- Elbow body of a welding robot: joins the lower arm to the rolling forearm and houses the wrist drives' gears in grease.
- Datum: elbow axis, along y; x forward. The forearm's line is at z 210.
- Elbow reducer: body 198, flange against y −80, sixteen M10 on 218. Motor adapter: spigot 90, face y 30, four M8 on 145.
- Forearm reducer: body 184, face x 150, twelve M8 on 203. Harness ring, same face: four M6 on 244.
- Gear shaft bearing: 90 outside, 17 wide, from x −25 forward.
- Rear motor plate: x −95, spigot 230 × 4, eight M8 at y ±113, z 210 ± 52 and y ±62, z 210 ± 111; 8 mm pin at y 92, z 302.
- Harness bracket: y 126, M6 at x −10 and 124, z 180 and 240.
- Stop: the arm's ears press 157 from the elbow axis, at y −148, on a 50 × 30 × 20 buffer on each flank of a 44 mm lug; two M6, 28 apart, hold each buffer.
- Elbow peak torque 3,900 N m. Keep it light. 400 yearly.

Its weight hangs on the shoulder, so this is A356, sand-cast round cores. The body is a rounded square barrel along the forearm's line, on a round boss for the elbow drive. The outer wall is about 13 mm; between the two reducers' rooms it thins to 6 mm. If the core of the forearm reducer's room were round all the way, about 3 mm would be left. Between two sand cores, either of which can shift by a millimetre, that is some 2 mm too thin, so this core has a flat underside at z 108.

A 27 mm bulkhead crosses the barrel and carries the gear shaft's bearing, close to the gears. The rear is open to its full width, so the wheels and their shafts go in from behind before the motor plate closes it; the pinions follow on their motors, through the plate.

The elbow reducer's sixteen screws each hold 3,900 / (0.109 × 16) = 2.2 kN by friction. The stop lug stands on the barrel's side and takes 3,900 / 0.157 = 25 kN. With up to 40 mm of lever its root sees about 50 MPa.

Milling and boring are done from four sides. The register of each motor is cut in one set-up with the seat of what it drives, because that sets the gears' centres.

The model, in CadQuery:

```python
"""Elbow casing."""

from math import cos, radians, sin, tan
import cadquery as cq

X, Y, Z = cq.Vector(1, 0, 0), cq.Vector(0, 1, 0), cq.Vector(0, 0, 1)
ELBOW_OFFSET = 210
DRAFT = 2
STOCK = 3  # on cast faces that are machined
LEAD_IN = 0.5
O_LEAD, O_LEAD_ANGLE = 2.5, 30  # the cone that an O-ring enters by
PITCH = {6: 1, 8: 1.25, 10: 1.5}


def circle(pcd, count, start=0, centre=(0, 0)):
    return [polar(pcd / 2, start + 360 * k / count, centre) for k in range(count)]


def polar(radius, angle, centre=(0, 0)):
    return centre[0] + radius * cos(radians(angle)), centre[1] + radius * sin(radians(angle))


def grid(firsts, seconds):
    return [(a, b) for a in firsts for b in seconds]


J3_REDUCER_BODY_D, J3_REDUCER_PCD, J3_REDUCER_COUNT = 198, 218, 16
J4_REDUCER_BODY_D, J4_REDUCER_PCD, J4_REDUCER_COUNT = 184, 203, 12
REDUCER_PILOT = 20
J3_MOTOR_PCD = 145
BUFFER_L = 50
BUFFER_SCREWS = (-14, 14)


def point(way, level, spot=(0, 0)):
    a, b = spot
    return cq.Vector(level, a, b) if way.x else cq.Vector(a, level, b) if way.y else cq.Vector(a, b, level)


def facing(way, origin):
    x_dir = Y if abs(way.x) > 0.9999 else X if abs(way.x) < 0.001 else Z
    return cq.Location(cq.Plane(origin=origin, xDir=x_dir, normal=way))


def moved(spots, by):
    return [(a + by[0], b + by[1]) for a, b in spots]


def outline(corners):
    """A sketch through corners (x, y) or (x, y, radius)."""
    area = sum(a[0] * b[1] - b[0] * a[1] for a, b in zip(corners, [*corners[1:], corners[0]]))
    points = [c[:2] for c in (corners if area > 0 else corners[::-1])]
    sketch = cq.Sketch().polygon([*points, points[0]])
    for x, y, *radius in corners:
        if radius and radius[0]:
            sketch = sketch.reset().vertices(cq.selectors.NearestToPointSelector((x, y, 0))).fillet(radius[0])
    return sketch.reset()


def oblong(x0, x1, y0, y1, radius=0):
    return [(x0, y0, radius), (x1, y0, radius), (x1, y1, radius), (x0, y1, radius)]


def spun(profile):
    """The solid that a profile of (radius, height) sweeps about z."""
    return cq.Workplane("XZ").placeSketch(outline(profile)).revolve(360, (0, 0, 0), (0, 1, 0)).val()


def about_y(profile, spot=(0, 0)):
    return spun(profile).moved(facing(Y, point(Y, 0, spot)))


def about_x(profile, spot=(0, 0)):
    return spun(profile).moved(facing(X, point(X, 0, spot)))


def holes(way, points, d, depth, thread=0, pitch=0, tip=180):
    """The metal that a set of equal holes takes away."""
    r = d / 2
    core = r - pitch / 2
    end = [(r, -thread), (core, -thread), (core, -depth)] if 0 < thread < depth else [(r, -depth)]
    tool = spun([(0, 0), (r, 0), *end, (0, -depth - core * tan(radians(90 - tip / 2)))])
    return cq.Compound.makeCompound([tool.moved(facing(way, p)) for p in points])


def tapped(way, level, spots, size, thread, depth=None, pitch=None):
    """Tapped holes, drilled three pitches deeper unless a depth is given."""
    pitch = pitch or PITCH[size]
    return holes(way, [point(way, level, s) for s in spots], size, depth or thread + 3 * pitch, thread, pitch)


def grease_ports(way, level, spots, depth):
    return tapped(way, level, spots, 10, min(10, depth), depth, pitch=1)


def seat(way, level, spot, d, depth, o_ring=False, through=False):
    """A round seat with a flat floor and a lead-in."""
    r = d / 2
    wide, deep = (O_LEAD * tan(radians(O_LEAD_ANGLE)), O_LEAD) if o_ring else (LEAD_IN, LEAD_IN)
    end = [(r, LEAD_IN - depth), (r + LEAD_IN, -depth)] if through else [(r, -depth)]
    return spun([(0, 0), (r + wide, 0), (r, -deep), *end, (0, -depth)]).moved(facing(way, point(way, level, spot)))


def reducer_seat(way, level, spot, body_d, depth=REDUCER_PILOT + 2):
    return seat(way, level, spot, body_d, depth, o_ring=True)


def motor_register(way, level, spot, d, depth):
    """A seat that is bored right through from the gears' side, in one set-up with theirs, and is entered at its far end."""
    return seat(way, level, spot, d, depth, through=True)


def dowel_holes(way, level, *spots):
    return holes(way, [point(way, level, s) for s in spots], 8, 11)


def zero_hole(way, level, spot):
    """One of the two holes across a joint that take the two-pin mastering gauge when the axis stands at zero"""
    return holes(way, [point(way, level, spot)], 5, 7, tip=118)


def flat(way, level, spot, size, stock=STOCK):
    """A milled face, round or oblong."""
    if isinstance(size, tuple):
        tool = cq.Workplane().rect(*size).extrude(stock + 1).edges("|Z").fillet(11)
    else:
        tool = cq.Workplane().circle(size / 2).extrude(stock + 1)
    return tool.val().moved(facing(way, point(way, level, spot)))


def case_spots(pcd, count, centre=(0, 0)):
    return circle(pcd, count, 180 / count, centre)


def section(half, y0, y1, radius, parting=0):
    """A rounded box section whose two flanks lean in from the parting."""
    low, high = (half - abs(y - parting) * tan(radians(DRAFT)) for y in (y0, y1))
    return outline([(half, parting), (high, y1, radius), (-high, y1, radius), (-half, parting), (-low, y0, radius), (low, y0, radius)])


ELBOW_HUB_R = 125
J3_SEAT, J3_MOTOR_SEAT = -80, 30
J3_STOP_RADIUS, J3_STOP_Y, J3_STOP_HALF = 157, -148, 22  # the buffers' circle and level; half the lug
CASING_REAR, CASING_FRONT, CASING_SIDE = -95, 150, 126
CASING_ROWS = [(-104, 124, 46), (-70, 124, 50), (-20, 121, 72), (40, 119, 84), (100, 120, 80), (159, 122, 72)]  # x, half size, corner radius
LINE = (0, ELBOW_OFFSET)
J3_LUG_TIP = -165
BULKHEAD = -25  # carries the J4 gear shaft


def lug(root, tip, inner):
    """The stop's lug, between two levels."""
    grown = abs(J3_STOP_Y - root) * tan(radians(DRAFT))
    face = outline(oblong(-J3_STOP_HALF - grown, J3_STOP_HALF + grown, inner, J3_STOP_RADIUS + BUFFER_L / 2 + 3, 5))
    return cq.Workplane("XZ", origin=(0, root, 0)).placeSketch(face).extrude(abs(tip - root), taper=DRAFT)


def buffer_holes():
    """The tapped holes in the lug's two drafted flanks."""
    return [
        holes(
            cq.Vector(side * cos(radians(DRAFT)), -sin(radians(DRAFT)), 0),
            [cq.Vector(side * J3_STOP_HALF, J3_STOP_Y, J3_STOP_RADIUS + z) for z in BUFFER_SCREWS],
            6, 15, 12, PITCH[6],
        )
        for side in (-1, 1)
    ]


J3_CASE_HOLES = tapped(-Y, J3_SEAT, case_spots(J3_REDUCER_PCD, J3_REDUCER_COUNT), 10, 21)
J3_MOTOR_HOLES = tapped(Y, J3_MOTOR_SEAT, circle(J3_MOTOR_PCD, 4, 45), 8, 18)
J3_GREASE = grease_ports(Y, 25, [(0, -96)], 26)
J4_REDUCER_GREASE = [grease_ports(-Y, -120.5, [(90, ELBOW_OFFSET)], 16), grease_ports(Z, ELBOW_OFFSET + 120, [(30, 0)], 16)]  # inlet and outlet
CASING_DRILLED = [*J4_REDUCER_GREASE, *buffer_holes(), zero_hole(-X, 2 - ELBOW_HUB_R, (-62, 0)), zero_hole(-Y, -121, (135, ELBOW_OFFSET))]
J4_CASE_HOLES = tapped(X, CASING_FRONT, case_spots(J4_REDUCER_PCD, J4_REDUCER_COUNT, LINE), 8, 20)
DRUM_SPOTS = circle(244, 4, 45)
DRUM_HOLES = tapped(X, CASING_FRONT, moved(DRUM_SPOTS, LINE), 6, 14)
MOTOR_PLATE_SPOTS = grid((-113, 113), (-52, 52)) + grid((-62, 62), (-111, 111))
MOTOR_PLATE_REGISTER, MOTOR_PLATE_SPIGOT, MOTOR_PLATE_DOWEL = 230, 4, (92, 92)  # diameter and height
J3_REGISTER = 90  # takes the J3 seat plate
MOTOR_PLATE_HOLES = tapped(-X, CASING_REAR, moved(MOTOR_PLATE_SPOTS, LINE), 8, 17)
BRACKET_SPOTS = grid((-10, 124), (180, 240))
BRACKET_HOLES = tapped(Y, CASING_SIDE, BRACKET_SPOTS, 6, 13)
CASING_CUTS = [
    flat(-X, CASING_REAR, LINE, (270, 256), 6), seat(-X, CASING_REAR, LINE, MOTOR_PLATE_REGISTER, MOTOR_PLATE_SPIGOT + 1), seat(-X, BULKHEAD, LINE, 90, 17),
    MOTOR_PLATE_HOLES, dowel_holes(-X, CASING_REAR, *moved([MOTOR_PLATE_DOWEL], LINE)),
    flat(X, CASING_FRONT, LINE, (270, 270), 6), reducer_seat(X, CASING_FRONT, LINE, J4_REDUCER_BODY_D), J4_CASE_HOLES, DRUM_HOLES,
    flat(-Y, J3_SEAT, (0, 0), 254, 34),
    reducer_seat(-Y, J3_SEAT, (0, 0), J3_REDUCER_BODY_D), motor_register(-Y, 8, (0, 0), J3_REGISTER, J3_MOTOR_SEAT - 8), J3_CASE_HOLES,
    flat(Y, CASING_SIDE, (57, ELBOW_OFFSET), (180, 110)), flat(Y, J3_MOTOR_SEAT, (0, 0), 172), J3_MOTOR_HOLES, J3_GREASE, BRACKET_HOLES]


def ridge(level, way, half):
    """Trims a cast end that stands across the parting y = 0, so that it has draft and stock."""
    top = level + way * (STOCK + half * tan(radians(1.2)))
    corners = [(top, 0), (level + way * STOCK, half), (level + way * 30, half), (level + way * 30, -half), (level + way * STOCK, -half)]
    return cq.Workplane("XY", origin=(0, 0, -400)).placeSketch(outline(corners)).extrude(800)


def casing_casting():
    neck = outline([(-88, 150), (-88, 40), (0, -60), (92, -78), (147, 15, 40), (147, 150)])
    rows = [
        face.outerWire()
        for x, half, radius in CASING_ROWS
        for face in section(half, -half, half, radius).moved(
            cq.Location(cq.Plane(origin=(x, 0, ELBOW_OFFSET), xDir=(0, 0, -1), normal=(1, 0, 0)))
        )
    ]
    boss = J3_MOTOR_SEAT + STOCK
    casting = (
        cq.Workplane(obj=cq.Solid.makeLoft(rows))
        .cut(ridge(CASING_REAR, -1, 130))
        .cut(ridge(CASING_FRONT, 1, 130))
        .union(cq.Workplane("XZ").placeSketch(neck).extrude(20, taper=DRAFT).mirror("XZ"))
        .union(cq.Workplane("XZ").placeSketch(neck).extrude(72, taper=DRAFT))
        .union(about_y([(0, J3_SEAT - STOCK), (ELBOW_HUB_R - 3, J3_SEAT - STOCK), (ELBOW_HUB_R, 0), (ELBOW_HUB_R - 1, 25, 12), (86, 25, 3), (85, boss), (0, boss)]))
        .union(lug(-95, J3_LUG_TIP, 128))
    )
    for spot in BRACKET_SPOTS:
        casting = casting.union(about_y([(0, 108), (13, 108), (11, CASING_SIDE + STOCK), (0, CASING_SIDE + STOCK)], spot))
    return casting


def casing_core():
    """The gear room and the J4 reducer's room with the bulkhead between them, the J3 reducer's room and a pocket in the neck"""
    rooms = about_x([(0, -154), (107, -150), (107, BULKHEAD, 8), (40, BULKHEAD), (40, 2), (106, 2, 12), (106, 118, 12), (88, 118), (88, 200), (0, 204)], LINE)
    underside = cq.Workplane("XY", origin=(0, 0, 103)).box(120, 80, 5, centered=(False, True, False))
    pocket = (
        cq.Workplane(cq.Plane(origin=(92, 0, 72), xDir=(0, 0, -1), normal=(1, 0, 0)))
        .placeSketch(section(14, -44, 8, 6))
        .extrude(90)
    )
    return (
        cq.Workplane(obj=rooms)
        .cut(underside)  # a flat underside, for a wall of 6 over the J3 reducer's room
        .union(about_y([(0, -120), (92, -120), (95, J3_SEAT - STOCK), (93, -46), (102, -42, 4), (102, 0, 8), (60, 4), (45, 10, 6), (0, 10)]))
        .union(pocket)
    )


casing = casing_casting().cut(casing_core())
for cut in CASING_CUTS + CASING_DRILLED:
    casing = casing.cut(cut)

result = casing
```
